Cover for a wash basin, to keep spray in; 3,000 a year. Sizes are from the pivot axis, with the lid open and upright.

Two steel arms carry it. Their flanges lie against its inside, 57 mm behind the axis, from 40 to 395 mm up and from 272.5 to 292.5 mm either side of centre. A knob with an M6 screw sits at the centre, 422 mm up. A small steel hose hanger is welded inside, 178 mm right of centre and 370 mm up.

Shut, the lid has turned 92 degrees forwards onto a rim of 654 x 498 mm with 28 mm corners. The rim's top is 40 mm above the axis, its rear edge 41 mm behind.

Open, the lower end hangs behind the basin. A hose there, 45 mm below the axis, reaches about 36 mm behind it.

One hand opens the lid with at most 30 N at the knob. Friction and attached parts already take 5.6 N·m.

Weight at the knob decides the sheet. In 0.8 mm steel the lid weighs 2.3 kg, or 4.7 N·m about the pivots, and opening takes (4.7 + 5.6) / 0.42 = 25 N.

Sheet this thin needs form to be stiff. A panel raised 5 mm and a skirt all round provide it, pressed in one stroke from DC01. The panel is 540 mm wide and so ends just inside the arms' flanges, which lie on the flat border. A notch in its front edge keeps the knob's seat on that border too.

Inside, the lid measures 658.4 x 504.4 mm, which leaves 2.2 mm beside the rim on each side. The skirt is 14 mm deep. It hangs over the rim in front, and with the lid open it stays about 7 mm from the hose behind the basin.

One weakness remains: shut, the lid slopes forwards and its rear skirt ends about 5 mm above the rim. How much spray escapes there must be tested. The lid is powder coated after welding.

The model, in FreeCAD:

```python
"""Lid, drawn lying flat with its outside up.

The origin is at the lid's centre, on the inside of the flat border. The pivot
axis runs along x at y = 208, z = -57. On the open lid -y points up and +z back.
"""

import math
import FreeCAD as App
import Part
from FreeCAD import Vector

KNOB_HOLE = 6.6
LID_T = 0.8
LID_W, LID_D, LID_CORNER, LID_SKIRT = 660, 506, 20, 14
PANEL_W, PANEL_FRONT, PANEL_REAR, PANEL_H, NOTCH_W, NOTCH_Y, KNOB_Y = 540, -232, 158, 5, 88, -200, -214


def rounded_wire(corners, z):
    """A closed wire at height z through square corners (x, y, radius)."""
    points = [Vector(x, y, z) for x, y, _ in corners]
    arcs = []
    for i, (_, _, r) in enumerate(corners):
        p = points[i]
        u = (points[i - 1] - p).normalize()
        v = (points[(i + 1) % len(points)] - p).normalize()
        arcs.append((p + u * r, p + (u + v) * (r * (1 - math.sqrt(0.5))), p + v * r))
    edges = []
    for arc, following in zip(arcs, arcs[1:] + arcs[:1]):
        edges.append(Part.Arc(*arc).toShape())
        edges.append(Part.makeLine(arc[2], following[0]))
    return Part.Wire(edges)


def panel_wire(inset, z):
    """The panel's outline, drawn in by inset."""
    half = [
        (PANEL_W / 2 - inset, PANEL_REAR - inset, 13 - inset),
        (PANEL_W / 2 - inset, PANEL_FRONT + inset, 13 - inset),
        (NOTCH_W / 2 + inset, PANEL_FRONT + inset, 13 - inset),
        (NOTCH_W / 2 + inset, NOTCH_Y + inset, 13 + inset),
    ]
    return rounded_wire(half[::-1] + [(-x, y, r) for x, y, r in half], z)


def lid_form():
    """The lid's inside; z = 0 is the flat border."""
    x, y = LID_W / 2 - LID_T, LID_D / 2 - LID_T
    outline = rounded_wire([(sx * x, sy * y, LID_CORNER) for sx, sy in ((-1, -1), (1, -1), (1, 1), (-1, 1))], -LID_SKIRT)
    form = Part.Face(outline).extrude(Vector(0, 0, LID_SKIRT))
    form = form.makeFillet(4, [e for e in form.Edges if abs(e.CenterOfMass.z) < 1e-3])

    # 45 degree sides: the inset equals the height
    panel = Part.makeLoft([panel_wire(0, 0), panel_wire(PANEL_H, PANEL_H)], True, True)
    form = form.fuse(panel).removeSplitter()
    form = form.makeFillet(3, [e for e in form.Edges if e.CenterOfMass.z > PANEL_H - 1e-3])

    # the foot of the panel, not the rim of the border
    foot = [
        e for e in form.Edges
        if abs(e.CenterOfMass.z) < 1e-3
        and abs(e.CenterOfMass.x) < PANEL_W / 2 + 1
        and PANEL_FRONT - 1 < e.CenterOfMass.y < PANEL_REAR + 1
    ]
    return form.makeFillet(3, foot)


form = lid_form()
opening = min(form.Faces, key=lambda f: f.CenterOfMass.z)
lid = form.makeThickness([opening], LID_T, 1e-4, True)
lid = lid.cut(Part.makeCylinder(KNOB_HOLE / 2, LID_T + 2, Vector(0, KNOB_Y, -1)))

result = lid
Part.show(result)
```
